This lid closes the 110 mm filling opening of an autoclave's water reservoir and is lifted out by hand, with a dipstick hanging from it, whenever water is added. From the centre of the opening at the reservoir's top face, the cabinet roof has a 127 mm hole and its upper face lies 3.2 mm up, which the lid may not pass; the dipstick's flat end, with a 3.3 mm hole, sits 23 mm down on the centre line, and a relief valve's pull ring comes within 34 mm of that line between 9 and 29 mm down. Vapour near 100 °C rises against the lid, air has to pass as about 5 litres of water leave and return, and 600 are needed a year.

The lid may not stand above the roof, so the grip has to go downwards. A cup 60 mm wide and 16 mm deep is sunk into the lid, with a bar across it whose top is flush. Fingers reach in on both sides of the bar. The cup's outside stays about 4 mm clear of the relief valve's ring.

The lid rests by its weight. Its 124 mm rim stands on the reservoir with 1.5 mm of room in the roof's hole, and a ring of 109 mm below centres it in the opening with 0.5 mm of play. A 4 mm breather lets air through.

A spigot under the cup reaches down to the dipstick, with a 2.3 mm pilot hole for a 3 mm tapping screw.

Cup, bar, ring and spigot in one piece call for injection moulding. Walls are mostly 2 mm, and the upright faces taper so that the part leaves the mould. PP stands hot water and vapour, and the lid carries almost no load.

The part in FreeCAD (millimetres):

```python
"""Lid."""

import FreeCAD as App
import Part
from FreeCAD import Vector
import math

TOP = 540
SKIN = 1.2
TANK_Z = (380, TOP - SKIN - 2)
FILLER_D = 110
LID_D = 124
X, Z = Vector(1, 0, 0), Vector(0, 0, 1)


def outline(points):
    """A polygon; a third number rounds that corner."""
    corners = [Vector(p[0], 0, p[1]) for p in points]
    bends = []
    for i, p in enumerate(points):
        at = corners[i]
        if len(p) < 3:
            bends.append([at])
            continue
        back = (corners[i - 1] - at).normalize()
        ahead = (corners[(i + 1) % len(corners)] - at).normalize()
        half = back.getAngle(ahead) / 2
        reach = p[2] / math.tan(half)
        middle = at + (back + ahead).normalize() * (p[2] / math.sin(half) - p[2])
        bends.append([at + back * reach, middle, at + ahead * reach])
    edges = []
    for i, bend in enumerate(bends):
        edges.append(Part.LineSegment(bends[i - 1][-1], bend[0]).toShape())
        if len(bend) == 3:
            edges.append(Part.Arc(*bend).toShape())
    return Part.Face(Part.Wire(edges))


def turned(points):
    return outline(points).revolve(Vector(0, 0, 0), Z, 360)


LID_T, LID_H, CUP_R, CUP_DEPTH, STICK_AT = 2, TOP - TANK_Z[1], 30, 16, -23

r, plug, top, floor = LID_D / 2, FILLER_D / 2 - 0.5, LID_H, LID_H - CUP_DEPTH

lid = turned([(0, floor), (CUP_R - 1, floor, 2), (CUP_R, top, 2), (r - 0.2, top, 2), (r, 0), (r - LID_T, 0), (r - LID_T - 0.2, top - LID_T), (plug + 0.1, top - LID_T),
              (plug - 0.1, -3), (plug - 1.5, -3), (plug - 1.7, top - LID_T), (CUP_R + LID_T, top - LID_T), (CUP_R + 1, floor - LID_T, 4), (0, floor - LID_T)])

section = [Vector(-CUP_R, y, z) for y, z in [(-1.3, floor), (1.3, floor), (1, top), (-1, top)]]
grip = Part.Face(Part.makePolygon(section + section[:1])).extrude(X * (2 * CUP_R))

stick = Part.makeCone(6.4 / 2, 6.2 / 2, floor - LID_T - STICK_AT, Vector(0, 0, floor - LID_T), -Z)

lid = lid.fuse(grip).removeSplitter()
lid = lid.fuse(stick).removeSplitter()
lid = lid.cut(Part.makeCylinder(2.3 / 2, 8, Vector(0, 0, STICK_AT), Z))
lid = lid.cut(Part.makeCylinder(4 / 2, LID_T, Vector(0, 44, top), -Z))  # breather

result = lid.removeSplitter()
Part.show(result)
```
